The last gear of a micro servo is also its output shaft. Take z from the underside of its teeth; sizes in mm.

A steel pinion drives it: 8 teeth, module 0.3, 20°, shifted +0.45, 5.7 away, in mesh from z 0 to 3.0. The cover's bore round it is 9.8. A ball bearing, 5 x 8 x 2 with an inner ring 5.9 across, sits at z 4.8 to 6.8; the gear needs 0.2 of end float under it. A 1.3 steel spindle is pressed into the underside, up to z 3.0. A 1.2 x 4 grooved stop pin lies across at z 3.7, its tip 4.75 from the axis.

Horns fit a 20-tooth spline, 4.85 across and 3.2 long, ending at z 12.4, with an M2.5 screw 4 deep.

Stall torque is 0.265 N m, in grease. We build 100,000 a year.

At stall the teeth carry 0.265 / 0.0045 = 59 N. Over a 3.0 mm face that puts an estimated 240 MPa at their roots, which hard-drawn brass takes. It also turns and hobs quickly from bar, and wheel, shaft and spline stay one piece.

Thirty teeth with a shift of -0.45 suit the pinion at 5.7 mm and come to 9.38 mm over the tips. The hub is 6.8 mm across to give the stop pin 2.65 mm of hold. Its top is bevelled back to 5.8 mm, so it touches only the bearing's inner ring.

The journal is 4.99 mm, a sliding fit. Above it a 4.1 mm neck gives the spline broaches room to run out; round the M2.5 thread it sees only 23 MPa in torsion. The spindle's seat is 1.28 mm and runs through to the thread, so it can be broached. The spindle ends 0.1 mm below the stop pin's hole.

The part in FreeCAD (millimetres):

```python
"""Output gear."""

from math import acos, cos, pi, radians, sin, tan
import FreeCAD as App
import Part
from FreeCAD import Vector

UPPER_SEAM = 17.2
TURRET_TOP = 28.7
TURRET_LIP = 1.0
BEARING_W = 2.0
STOP_PIN_D = 1.2

MODULE = 0.3
WHEEL = (30, -0.45, 9.38)  # teeth, shift, tip_d
FAST_W = 0.7
THIRD_W = 1.2
OUTPUT_W = 3.0
PRESSURE_ANGLE = 20
BACKLASH = 0.015
BORE_CHAMFER = 0.08
WHEEL_GAP = 0.3
THRUST_H = 0.2
END_PLAY = 0.1
END_FLOAT = 0.2
FIRST_Z = UPPER_SEAM + THRUST_H
SECOND_Z = FIRST_Z + FAST_W + WHEEL_GAP
THIRD_Z = SECOND_Z + FAST_W + WHEEL_GAP
OUTPUT_Z = THIRD_Z + THIRD_W + WHEEL_GAP
BEARING_Z = TURRET_TOP - TURRET_LIP - BEARING_W
HUB_TOP = BEARING_Z - END_FLOAT
STOP_PIN_Z = OUTPUT_Z + OUTPUT_W + END_PLAY + STOP_PIN_D / 2
SPLINE_TEETH, SPLINE_D, SPLINE_ROOT_D, SPLINE_LAND = 20, 4.85, 4.3, 0.1
SPLINE_TIP, SPLINE_L, SPLINE_CHAMFER, NECK_D, COLLAR_TOP, COLLAR_CHAMFER = 33.3, 3.2, 0.4, 4.1, 29.35, 0.25
HORN_THREAD, HORN_PITCH, HORN_THREAD_L, HORN_DRILL_L = 2.5, 0.45, 4.0, 5.3
JOURNAL_D, SHOULDER_D, HUB_D, HUB_RELIEF, STOP_HOLE_L = 4.99, 5.8, 6.8, 0.1, 2.85
SPINDLE_D = 1.3
SPINDLE_GRIP = 0.02


def polar(r, angle):
    return Vector(r * cos(angle), r * sin(angle), 0)


def turned(*profile):
    """Solid of revolution about z, from (radius, height) corners."""
    points = [Vector(r, 0, z) for r, z in profile]
    face = Part.Face(Part.makePolygon(points + points[:1]))
    return face.revolve(Vector(0, 0, 0), Vector(0, 0, 1), 360)


def drilled(d, depth):
    """What a 118 degree drill takes out, along +z."""
    return turned((0, 0), (d / 2, 0), (d / 2, depth), (0, depth + d / 2 / tan(radians(59))))


def gear_outline(teeth, shift, tip_d):
    """Involute teeth, the first one on +x."""
    pressure, pitch_r = radians(PRESSURE_ANGLE), MODULE * teeth / 2
    base_r, tip_r = pitch_r * cos(pressure), tip_d / 2
    root_r = pitch_r + MODULE * (shift - 1.25)
    thickness = MODULE * (pi / 2 + 2 * shift * tan(pressure)) - BACKLASH

    def half_angle(r):
        roll = acos(min(base_r / r, 1))
        return thickness / (2 * pitch_r) + tan(pressure) - pressure - tan(roll) + roll

    foot_r, step = max(base_r, root_r), 2 * pi / teeth
    radii = (foot_r, (foot_r + tip_r) / 2, tip_r)
    edges = []
    for k in range(teeth):
        rising = [polar(r, k * step - half_angle(r)) for r in radii]
        falling = [polar(r, k * step + half_angle(r)) for r in radii[::-1]]
        root = [polar(root_r, k * step + a) for a in (half_angle(root_r), step / 2, step - half_angle(root_r))]
        edges.append(Part.Arc(*rising).toShape())
        edges.append(Part.Arc(rising[-1], polar(tip_r, k * step), falling[0]).toShape())
        edges.append(Part.Arc(*falling).toShape())
        if foot_r > root_r:
            edges.append(Part.LineSegment(falling[-1], root[0]).toShape())
        edges.append(Part.Arc(*root).toShape())
        if foot_r > root_r:
            edges.append(Part.LineSegment(root[-1], polar(foot_r, (k + 1) * step - half_angle(foot_r))).toShape())
    return Part.Face(Part.Wire(edges))


def spline_corners():
    """The serration: straight flanks between narrow lands at tip and root."""
    step, tip, root = 2 * pi / SPLINE_TEETH, SPLINE_LAND / SPLINE_D, SPLINE_LAND / SPLINE_ROOT_D
    tooth = ((SPLINE_D, -tip), (SPLINE_D, tip), (SPLINE_ROOT_D, step / 2 - root), (SPLINE_ROOT_D, step / 2 + root))
    return [polar(d / 2, (k + 0.5) * step + a) for k in range(SPLINE_TEETH) for d, a in tooth]


tip, collar, hub = SPLINE_TIP - OUTPUT_Z, COLLAR_TOP - OUTPUT_Z, HUB_TOP - OUTPUT_Z
spline_r, journal_r = SPLINE_D / 2, JOURNAL_D / 2

corners = spline_corners()
spline = Part.Face(Part.makePolygon(corners + corners[:1])).extrude(Vector(0, 0, SPLINE_L))
spline.translate(Vector(0, 0, tip - SPLINE_L))
spline = spline.cut(turned((spline_r - SPLINE_CHAMFER, tip),
                           (spline_r + SPLINE_CHAMFER, tip - 2 * SPLINE_CHAMFER),
                           (spline_r + SPLINE_CHAMFER, tip)))

# Hub, whose shoulder meets the inner ring only, journal with its collar, and neck
shaft = turned((0, OUTPUT_W), (HUB_D / 2, OUTPUT_W), (HUB_D / 2, hub - HUB_RELIEF), (SHOULDER_D / 2, hub), (journal_r, hub),
               (journal_r, collar - COLLAR_CHAMFER), (journal_r - COLLAR_CHAMFER, collar), (NECK_D / 2, collar),
               (NECK_D / 2, tip - SPLINE_L), (0, tip - SPLINE_L))
wheel = gear_outline(*WHEEL).extrude(Vector(0, 0, OUTPUT_W))
gear = shaft.fuse(spline).fuse(wheel).removeSplitter()

# M2.5 thread for the horn screw
gear = gear.cut(Part.makeCylinder(HORN_THREAD / 2, HORN_THREAD_L, Vector(0, 0, tip - HORN_THREAD_L)))
gear = gear.cut(Part.makeCone(HORN_THREAD / 2, HORN_THREAD / 2 + BORE_CHAMFER, BORE_CHAMFER, Vector(0, 0, tip - BORE_CHAMFER)))
horn_drill = drilled(HORN_THREAD - HORN_PITCH, HORN_DRILL_L)
horn_drill.Placement = App.Placement(Vector(0, 0, tip), App.Rotation(Vector(1, 0, 0), 180))
gear = gear.cut(horn_drill)

# Press seat of the spindle, right through for the broach
gear = gear.cut(Part.makeCylinder((SPINDLE_D - SPINDLE_GRIP) / 2, tip))
gear = gear.cut(Part.makeCone(SPINDLE_D / 2 + BORE_CHAMFER, SPINDLE_D / 2 - BORE_CHAMFER, 2 * BORE_CHAMFER))

# Cross hole for the stop pin
stop_hole = drilled(STOP_PIN_D, STOP_HOLE_L)
stop_hole.Placement = App.Placement(Vector(-HUB_D / 2, 0, STOP_PIN_Z - OUTPUT_Z), App.Rotation(Vector(0, 1, 0), 90))
gear = gear.cut(stop_hole)

result = gear
Part.show(result)
```
